This is the lid of a sealed, oil-filled outdoor transformer, 1,200 a year. The core and coils hang from it, and the whole 950 kg is lifted by it.

Datum: the lid's centre, x lengthwise, +y toward the 10 kV side.

- Rim: 34 M10 bolts, evenly spaced on an oval with 600 straights and R250 ends, one at each end's middle. Their clamps bear underneath, 9 to 19 outside the bolts.
- 10 kV bushings: 74 holes at x -242, -42, 158, y 140.
- 400 V bushings: 45 holes at x ±75, ±225, y -120; 361 A a phase.
- Filler: 45 bore at (371, -128).
- Spigots: 56 at (36, 0), 33 at (339, -71), 18 at (441, -85).

Lugs at x ±355 pull 5.5 kN each, 30° off vertical, over ribs 50 deep. Test pressure is 0.23 bar. Our biggest press has 125 tonnes.

The lid is a flat 5 mm plate; the ribs below give it depth. In S355 I estimate about 165 MPa at worst, when only the insides are lifted, to be confirmed by a proof lift.

Blanking it would take 3 m of edge × 5 mm × 400 MPa = 6 MN, about 600 tonnes. We have 125, so a laser cuts the outline and every hole.

The outline is an octagon, 1,140 × 540, whose eight edges touch an oval of R270. The clamps bear out to 269, so each finds steel. Cutting off the corners saves about 2 kg.

Steel that closes round a single 400 V phase would be heated by its 361 A. A slit 6.2 wide therefore joins the four 45 mm holes, to be filled with 6 mm non-magnetic strips welded in flush.

The holes for the three spigots are 0.4 larger than the spigots, which gives the welds a root gap. The rim holes are 11, for M10.

CAD program (build123d, mm):

```python
"""Cover."""

from math import pi, sqrt
from build123d import *

CLEAR = {5: 5.5, 6: 6.6, 8: 9, 10: 11, 12: 13.5, 16: 17.5}
TANK_X = 300
COVER_T = 5
COVER_R = 270
RIM_BOLT_R = 250
RIM_BOLTS = 34
FILLER_AT = (371, -128)
FILLER_BORE = 45
POCKET_AT = (441, -85)
POCKET_D = 18
LEVEL_AT = (339, -71)
LEVEL_D = 33
HV_MIDDLE_X = -42
HV_PITCH = 200
HV_Y = 140
HV_HOLE_D = 74
LV_PITCH = 150
LV_Y = -120
LV_HOLE_D = 45
SLIT_W, ROOT_GAP = 6, 0.2
HV_XS = [HV_MIDDLE_X + k * HV_PITCH for k in (-1, 0, 1)]
LV_XS = [k * LV_PITCH for k in (-1.5, -0.5, 0.5, 1.5)]  # c, b, a, neutral
TAP_AT = (36, 0)
BOSS_HOLE_D = 56
UP = (Align.CENTER, Align.CENTER, Align.MIN)


def octagon(reach):
    """A plate with cut corners whose eight edges touch the oval of that radius."""
    with BuildSketch() as sketch:
        Rectangle(2 * (TANK_X + reach), 2 * reach)
        chamfer(sketch.vertices(), round(reach * (2 - sqrt(2))))
        fillet(sketch.vertices(), 5)
    return sketch.sketch


def rim_places():
    """The rim bolts, evenly spaced round the oval, each with +y pointing outward."""
    step = (4 * TANK_X + 2 * pi * RIM_BOLT_R) / RIM_BOLTS
    first = 0.5 - round(TANK_X / step)
    half = []
    for run in ((first + k) * step for k in range(RIM_BOLTS // 2)):
        turn = max(run - TANK_X, 0) / RIM_BOLT_R * 180 / pi
        half.append(Pos(min(run, TANK_X), 0) * Rot(0, 0, -turn) * Pos(0, RIM_BOLT_R))
    return [Rot(0, 0, angle) * place for angle in (0, 180) for place in half]


with BuildPart() as part:
    extrude(octagon(COVER_R), amount=COVER_T)
    with Locations(rim_places()):
        Hole(CLEAR[10] / 2)
    with Locations([(x, HV_Y) for x in HV_XS]):
        Hole(HV_HOLE_D / 2)
    with Locations([(x, LV_Y) for x in LV_XS]):
        Hole(LV_HOLE_D / 2)
    with Locations((0, LV_Y)):
        Box(LV_XS[-1] - LV_XS[0], SLIT_W + ROOT_GAP, COVER_T, align=UP, mode=Mode.SUBTRACT)
    with Locations(FILLER_AT):
        Hole(FILLER_BORE / 2)
    for place, d in ((TAP_AT, BOSS_HOLE_D), (POCKET_AT, POCKET_D), (LEVEL_AT, LEVEL_D)):
        with Locations(place):
            Hole(d / 2 + ROOT_GAP)

result = part.part
```
